- Holds the right end of a server bezel on its rack ear and lets the bezel swing out about that end. No moving parts.
- Datum, mm: x inward from the bezel's right end, y back from its front, z down from its top edge.
- Ear: flat seat at y 29. A lip 1.5 thick, rear face y 23.2, 27.6 high, centred at z 20.5, reaches to x 4.5. Behind it are two pockets, 6.6 high and 5 deep, at z 12 and 29, open inward.
- Bezel: inner wall faces near z 1.8 and 39.2; M2 × 6 countersunk screws through both at x 8.5, y 25. Ribs in front at y 17.8.
- M3 screw from behind at x 21.5, z 8; 2.2 of room there, from y 20.7.
- Must swing at least 10° and allow about 1 of end float.
- Outward pull 50 N.
- Dry indoor air; 100,000 a year.

Two tabs, one for each pocket, are 6 mm high and 2.5 mm thick and point towards the bezel's end. The lip laps them by 4 mm. If one tab took the whole 50 N at 3 mm from its root, it would see 150 / (6 × 2.5² / 6) = 24 MPa, so zinc is ample. A die casting forms the tabs, lugs and ear together; windows in front of the tabs let the mould shape their front faces without slides.

The windows end at x 5.45, about 1 mm past the lip, and that gives the end float. The tabs' tips are chamfered to find the pockets.

To swing, the back corner must not dig into the seat. It is cut back 1.5 mm over 6 mm, which allows 14°.

Two lugs fill the bezel's corners, stand on the seat and are tapped for the M2 screws. A 2.2 mm ear takes the M3 screw, so the block stays put if the M2 screws are removed. Its hole has 0.7 mm of play, so the M2 screws place the block.

The part in OpenSCAD (millimetres):

```openscad
/*
Hook block. Two rigid tabs hook behind the rack ear's lip, which stands 1 mm clear of the web between them.
*/

$fn = 96;
eps = 0.01;

HEIGHT = 41;
DEPTH = 29;
RIM = 1.8;
ROOT_R = 0.4;
RELIEF_X = 6;  // the right end's back corner clears the rack ear as the bezel swings out
RELIEF_Y = 1.5;
DRAFT = 1;
CORE_DRAFT = 1.5;
RIB_DRAFT = 2.5;
PLAY = 0.15;
SCREW_IN = 8.5;
SCREW_Y = 25;
SCREW_D = 2;
MOUTH_D = 2.4;
TIE_IN = 21.5;  // the M3 screw from behind
TIE_Z = 33;  // measured up from the bezel's bottom edge
BOLT_HOLE_D = 3.2;
RUNNER_Y = 17.8;
EAR_T = 2.2;
EAR_R = 4.2;
SLACK = 0.5;
END_IN = 0.5;
STRIP_Y = 20.7;
LUG_X = 12.5;
LUG_Z = 6.4;
LUG_CHAMFER = 1.5;
HOOK_X = 5.3;
CATCH_Y = 23.4;
GUIDE_X = 14.3;
TAB_ZS = [12, 29];
TAB_W = 6;
TAB_T = 2.5;
EASE_Y = 22.5;
TIE_Y = STRIP_Y + EAR_T;
LEAD_IN = 1;

// The point at distance d from a towards b.
function along(a, b, d) = a + d * (b - a) / norm(b - a);

// Extrudes a rectangle in front view from depth y0 to y1, narrowing by the draft.
module pull(x0, x1, z0, z1, y0, y1, draft) {
    i = abs(y1 - y0) * tan(draft);
    hull()
        polyhedron(
            points = [
                [x0, y0, z0], [x1, y0, z0], [x1, y0, z1], [x0, y0, z1],
                [x0 + i, y1, z0 + i], [x1 - i, y1, z0 + i], [x1 - i, y1, z1 - i], [x0 + i, y1, z1 - i]
            ],
            faces = [
                [0, 1, 2, 3], [7, 6, 5, 4],
                [0, 4, 5, 1], [1, 5, 6, 2], [2, 6, 7, 3], [3, 7, 4, 0]
            ]
        );
}

// z of the drafted top wall's inside at depth y.
function wall_z(y, inset) = inset + (SCREW_Y - y) * tan(CORE_DRAFT);

// Depth of the right end's relieved back edge, x from that end.
function relief_y(x) = DEPTH - RELIEF_Y * (1 - x / RELIEF_X);

// Side view of a lug: it clears the painted walls at its screws, and is eased off them further in.
// It runs past the block's front and back, where the ends trim it.
module lug_view() {
    inset = RIM + PLAY;
    foot = [RUNNER_Y, wall_z(RUNNER_Y, inset) + (EASE_Y - RUNNER_Y) * tan(RIB_DRAFT)];
    eased = [EASE_Y, wall_z(EASE_Y, inset)];
    root = [STRIP_Y, LUG_Z];
    tip = [DEPTH, LUG_Z - (DEPTH - STRIP_Y) * tan(RIB_DRAFT)];

    foot_front = foot + [0, ROOT_R];
    foot_under = along(foot, eased, ROOT_R);
    tip_back = tip - [0, LUG_CHAMFER];
    tip_top = along(tip, root, LUG_CHAMFER);

    front = 2 * foot_front - foot_under;
    fillet = root + ROOT_R * [1, 1 / tan(45 + RIB_DRAFT / 2)];
    steps = 24;

    polygon([
        front,
        foot_under,
        eased,
        [DEPTH + 1, wall_z(DEPTH + 1, inset)],
        2 * tip_back - tip_top,
        tip_top,
        for (i = [0:steps])
            let (a = 270 - RIB_DRAFT - i * (90 - RIB_DRAFT) / steps)
                fillet + ROOT_R * [cos(a), sin(a)],
        [front[0], fillet[1]]
    ]);
}

module screw() {
    translate([SCREW_IN, SCREW_Y, RIM + PLAY])
        rotate_extrude()
            polygon([
                [0, -LUG_Z],
                [MOUTH_D / 2, -LUG_Z],
                [MOUTH_D / 2, 0],
                [SCREW_D / 2, (MOUTH_D - SCREW_D) / 2],
                [SCREW_D / 2, LUG_Z],
                [0, LUG_Z]
            ]);
}

module lug() {
    difference() {
        intersection() {
            rotate([90, 0, 90])
                linear_extrude(height = LUG_X + 1)
                    lug_view();
            hull() {
                pull(END_IN, LUG_X, -1, HEIGHT, STRIP_Y, RUNNER_Y, DRAFT);
                pull(END_IN, LUG_X, -1, HEIGHT, STRIP_Y, DEPTH, RIB_DRAFT);
            }
        }
        screw();
    }
}

// The two lugs of an end block, which fill the fascia's corners and take its flush screws.
module lugs() {
    lug();
    translate([0, 0, HEIGHT])
        mirror([0, 0, 1])
            lug();
}

// An end block's ear. Its screw is out of reach on the server, so the flush screws alone don't free the locked bezel.
module tie(z) {
    end = TIE_IN + EAR_R;
    corner = 3;
    hole_r = (BOLT_HOLE_D + SLACK) / 2;
    inset = EAR_T * tan(DRAFT);

    difference() {
        hull() {
            pull(LUG_X - 1, end - corner, z - EAR_R, z + EAR_R, STRIP_Y, TIE_Y, DRAFT);
            for (side = [-1, 1])
                translate([end - corner, STRIP_Y, z + side * (EAR_R - corner)])
                    rotate([-90, 0, 0])
                        cylinder(h = EAR_T, r1 = corner, r2 = corner - inset);
        }
        translate([TIE_IN, STRIP_Y - eps, z])
            rotate([-90, 0, 0])
                cylinder(h = EAR_T + 2 * eps, r1 = hole_r, r2 = hole_r + inset);
    }
}

module tab(z) {
    pull(END_IN, HOOK_X + TAB_T + 0.5, z - TAB_W / 2, z + TAB_W / 2, STRIP_Y, CATCH_Y + TAB_T, DRAFT);
}

module tab_window(z) {
    half = TAB_W / 2 + 2 * PLAY;
    pull(-1, HOOK_X + PLAY, z - half, z + half, RUNNER_Y - eps, CATCH_Y, DRAFT);
}

// Chamfers the free edge of a tab's catch.
module lead_in(z) {
    edge = [END_IN + (CATCH_Y - STRIP_Y) * tan(DRAFT), CATCH_Y];
    a = edge + [LEAD_IN, 0];
    b = edge + LEAD_IN * [sin(DRAFT), cos(DRAFT)];
    translate([0, 0, z - TAB_W / 2 - eps])
        linear_extrude(height = TAB_W + 2 * eps)
            polygon([a + 0.1 * (a - b), b + 0.1 * (b - a), edge - [1, 1]]);
}

module relief() {
    x = RELIEF_X + 1;
    linear_extrude(height = HEIGHT)
        polygon([[0, relief_y(0)], [x, relief_y(x)], [0, relief_y(x)]]);
}

module block() {
    difference() {
        union() {
            lugs();
            // the web that joins the lugs
            pull(END_IN, GUIDE_X, HEIGHT - TIE_Z - EAR_R, HEIGHT - LUG_Z + 1, STRIP_Y, RUNNER_Y, DRAFT);
            tie(HEIGHT - TIE_Z);
            for (z = TAB_ZS)
                tab(z);
        }
        relief();
        for (z = TAB_ZS) {
            tab_window(z);
            lead_in(z);
        }
    }
}

block();
```
